Two forks on a robot arm each hold a link's bearing by one pin. Depths count from the outer face of the fork's near prong.

- Near prong: 0 to 30 mm. Far prong: 94 to 124 mm. Both have 60 mm bores. Four M8 threads, 18 mm deep, lie round the near one on an 80 mm circle.
- The bearing's inner ring, 50 mm bore, lies from 42 to 82 mm.
- A loose sleeve, 50.1 mm inside and 59.95 mm outside, runs from the ring at 82 mm into the far prong, up to 116 mm. An 8 mm disc lies behind it.
- One fork has its near face at the bottom of a 102 mm recess, 42 mm deep.
- Load across the pin: about 40 kN in regular work, 131 kN at the drive's peak, as the link rocks.
- The inner ring must not creep or shift.
- The pin enters from the near side.
- 1,200 a year.

The bearing sits about midway between supports 90 mm apart. In regular work the bending moment is 20 kN × 45 mm = 900 N m, or 73 MPa on 50 mm; at the peak it is about 240 MPa. Quenched and tempered 42CrMo4 carries that.

The pin is turned with two diameters. A 59.95 mm shank slides into the near prong and ends at 42 mm in a shoulder for the inner ring. From there on it is ground to 50.015 mm, a light press fit that stops the ring from creeping. The smaller end passes freely through the near bore. A wheel cannot grind into a sharp corner at the shoulder, and a crack could start there, so the seat ends in an undercut, 2.5 mm wide and 0.3 mm deep, with a 0.6 mm radius. It also goes about 0.1 mm into the shoulder's face, which keeps the radius clear of the inner ring. Its floor lies less than 29 mm from the middle of the near prong: 20 kN × 29 mm = 580 N m, or 49 MPa on 49.4 mm, and 160 MPa at the peak. Even if the notch trebles that, to about 150 and 480 MPa, the steel carries it.

An M10 thread in the tip pulls disc, sleeve and inner ring against the shoulder. The tip ends at 115.5 mm, half a millimetre inside the sleeve, so the screw clamps the stack and not the pin itself. A 100 mm flange, 14 mm thick, fits the recess and takes four sunk M8 screws on an 80 mm circle.

The model, in CadQuery:

```python
"""Fork pin. z = 0 is the outer face of the near prong; depths into the fork run toward -z, and the flange stands toward +z."""

import math
import cadquery as cq

EDGE_BREAK = 0.8
BEARING_FIT = 0.015
SLIP = 0.05
PITCH = {10: 1.5}
CLEARANCE = {8: 9}
COUNTERBORE = {8: 15}

FORK_BEARING = (50, 80, 40)
FORK_HALF = 62
FORK_BORE = 60
PIN_FLANGE = (100, 14)
PIN_UNDERCUT = (2.5, 0.3, 0.2, 0.6)  # width, depth into the seat, depth into the shoulder's face before the corner is rounded (0.11 after), radius

END_PLATE = 8
FORK_SEAT, FORK_STACK = FORK_BEARING[2] / 2 - FORK_HALF, END_PLATE - 2 * FORK_HALF
END_THREAD = (10, 22)  # size, depth


def seat_undercut():
    """What the undercut takes from the corner of seat and shoulder. It runs out at 15 degrees on the seat and at 8 on the face."""
    (width, depth, sunk, corner), radius = PIN_UNDERCUT, (FORK_BEARING[0] + BEARING_FIT) / 2
    along, across, floor = depth / math.tan(math.radians(15)), sunk / math.tan(math.radians(8)), radius - depth
    return (
        cq.Workplane("XZ")
        .polyline([
            (radius + depth, FORK_SEAT - width - along),
            (floor, FORK_SEAT - width + along),
            (floor, FORK_SEAT + sunk),
            (floor + 2 * across, FORK_SEAT - sunk),
        ])
        .close()
        .revolve(360, (0, 0, 0), (0, 1, 0))
        .edges(cq.selectors.RadiusNthSelector(0))
        .fillet(corner)
    )


def make_fork_pin():
    tip = FORK_STACK + 0.5
    seat, shank, flange = (FORK_BEARING[0] + BEARING_FIT) / 2, (FORK_BORE - SLIP) / 2, PIN_FLANGE[0] / 2
    top = PIN_FLANGE[1]
    size, depth = END_THREAD

    pin = (
        cq.Workplane("XZ")
        .polyline([
            (0, tip),
            (seat - EDGE_BREAK, tip),
            (seat, tip + EDGE_BREAK),
            (seat, FORK_SEAT),
            (shank - EDGE_BREAK, FORK_SEAT),
            (shank, FORK_SEAT + EDGE_BREAK),
            (shank, 0),
            (flange - EDGE_BREAK, 0),
            (flange, EDGE_BREAK),
            (flange, top - EDGE_BREAK),
            (flange - EDGE_BREAK, top),
            (0, top),
        ])
        .close()
        .revolve(360, (0, 0, 0), (0, 1, 0))
    )

    # flange screws
    pin = (
        pin.faces(">Z")
        .workplane(origin=(0, 0, 0))
        .polarArray(40, 45, 360, 4)
        .cboreHole(CLEARANCE[8], COUNTERBORE[8], 8)
    )

    # a tap's drill goes three pitches deeper
    pin = (
        pin.faces("<Z")
        .workplane(origin=(0, 0, 0))
        .cboreHole(size - PITCH[size], size, depth, depth + 3 * PITCH[size])
    )

    return pin.cut(seat_undercut())


result = make_fork_pin()
```
